In a peristaltic pump this part carries two shoes round inside a hose. Dimensions are from its axis and mid-plane.

- Shaft: 35 mm, with a 10 mm wide key standing 3 mm proud, in line with one shoe. A shoulder and an end washer, 38.3 mm apart, hold the part with 0.3 mm of float.
- Shoes: two, opposite each other, on shims that bear over 52 mm of length and 56 mm of width. The shims' inner faces lie 82 mm from the axis.
- Each shoe takes two M10 × 30 bolts from inside, 15 mm either side of its centre line, with 2 mm washers and 6.4 mm heads.
- Between the shoes, stay within 88 mm radius.
- Load: 7 kN inward on a shoe, and 185 N m.
- Glycerine bath, 25 rpm, either direction; 300 a year.

The shoes need wide seats far from a short hub, which makes a wheel: rim, 8 mm web and 38 mm hub. I cast it in ductile iron, parted in the web, with drafted rim and hub. Both halves are alike and the keyway runs through, so it fits either way round.

Two flats are milled at 82 mm. Behind each, the web is open so that the bolts can go in. A 30 mm bolt with its head needs 36.4 mm inside the seat at 74 mm, which leaves 37.6 mm from the axis. The opening therefore starts at 37.5 mm.

That leaves 8 mm of rim under the shoe. Taken as a free beam over the 74 mm opening, with 7 kN spread over 52 mm, it sees about 145 MPa. Ductile iron yields at about 250 MPa; grey iron would be too brittle here.

The model, in OpenSCAD:

```openscad
// Rotor.

$fn = 96;
WHEEL_FN = 120; // for the large radii
FILLET_FN = 20; // for the small fillets
eps = 0.01;

DRAFT = 1; // on castings
CLEARANCE_10 = 11;
SEAT_D = 35;
ROTOR_KEY = [10, 8, 36];
KEYWAY_DEPTH = 3.3;
ROTOR_R = 86;
ROTOR_W = 56;
ROTOR_RIM = 9;
ROTOR_WEB = 8;
ROTOR_HUB_R = 34;
ROTOR_HUB_W = 38;
OPENING_R = 37.5;
OPENING_W = 74;
ROTOR_FLAT = 82;
BOLT_SEAT = 74;
SHOE_BOLT_PITCH = 30;

function lean(height) = height * tan(DRAFT);

SHOE_BOLT_YS = [-SHOE_BOLT_PITCH / 2, SHOE_BOLT_PITCH / 2];

module both_sides(normal) {
    children();
    mirror(normal) children();
}

// Z is 0 in the wheel's web.
module wheel() {
    rotate_extrude($fn = WHEEL_FN)
        polygon([
            [0, -ROTOR_W / 2],
            [ROTOR_R - lean(ROTOR_W / 2), -ROTOR_W / 2],
            [ROTOR_R, 0],
            [ROTOR_R - lean(ROTOR_W / 2), ROTOR_W / 2],
            [0, ROTOR_W / 2],
        ]);
}

module pocket_profile() {
    top = ROTOR_W / 2;
    end = ROTOR_HUB_W / 2;
    floor_z = ROTOR_WEB / 2;
    pocket_r = ROTOR_R - ROTOR_RIM + 1;
    fillet_r = 3;
    core_r = SEAT_D / 4; // inside the bore
    over = 10; // the corners rounded up there are trimmed off

    intersection() {
        offset(r = fillet_r, $fn = FILLET_FN) offset(delta = -fillet_r)
            polygon([
                [0, end],
                [ROTOR_HUB_R - 2 * lean(end), end],
                [ROTOR_HUB_R - 2 * lean(floor_z), floor_z],
                [pocket_r - (top - floor_z) * tan(2 * DRAFT), floor_z],
                [pocket_r + over * tan(2 * DRAFT), top + over],
                [0, top + over],
            ]);
        translate([core_r, 0]) square([ROTOR_R, top + 1]);
    }
}

// The room between hub and rim, on both sides of the web.
module pockets() {
    intersection() {
        rotate_extrude($fn = WHEEL_FN)
            both_sides([0, 1, 0]) pocket_profile();
        cube([2 * (BOLT_SEAT - 2), 4 * ROTOR_R, 4 * ROTOR_W], center = true);
    }
}

// The room for a shoe's bolts, between hub and rim.
module rotor_opening() {
    r = 11; // corners
    linear_extrude(height = 2 * ROTOR_W, center = true)
        offset(r = r) offset(delta = -r)
            difference() {
                translate([0, -OPENING_W / 2]) square([BOLT_SEAT, OPENING_W]);
                circle(r = OPENING_R, $fn = WHEEL_FN);
            }
}

module bore() {
    chamfer = 1;
    cylinder(h = 2 * ROTOR_W, d = SEAT_D, center = true);
    both_sides([0, 0, 1])
        translate([0, 0, ROTOR_HUB_W / 2 - chamfer - eps])
            cylinder(h = chamfer + 2 * eps,
                     r1 = SEAT_D / 2 - eps,
                     r2 = SEAT_D / 2 + chamfer + eps);
}

module keyway() {
    translate([0, -ROTOR_KEY[0] / 2, -ROTOR_W])
        cube([SEAT_D / 2 + KEYWAY_DEPTH, ROTOR_KEY[0], 2 * ROTOR_W]);
}

module bolt_holes() {
    for (y = SHOE_BOLT_YS)
        translate([BOLT_SEAT - eps, y, 0])
            rotate([0, 90, 0])
                cylinder(h = ROTOR_FLAT - BOLT_SEAT + 2 * eps, d = CLEARANCE_10);
}

module rotor() {
    difference() {
        intersection() {
            wheel();
            cube([2 * ROTOR_FLAT, 4 * ROTOR_R, 2 * ROTOR_W], center = true);
        }
        bore();
        keyway();
        both_sides([1, 0, 0]) {
            rotor_opening();
            bolt_holes();
        }
        pockets();
    }
}

rotor();
```
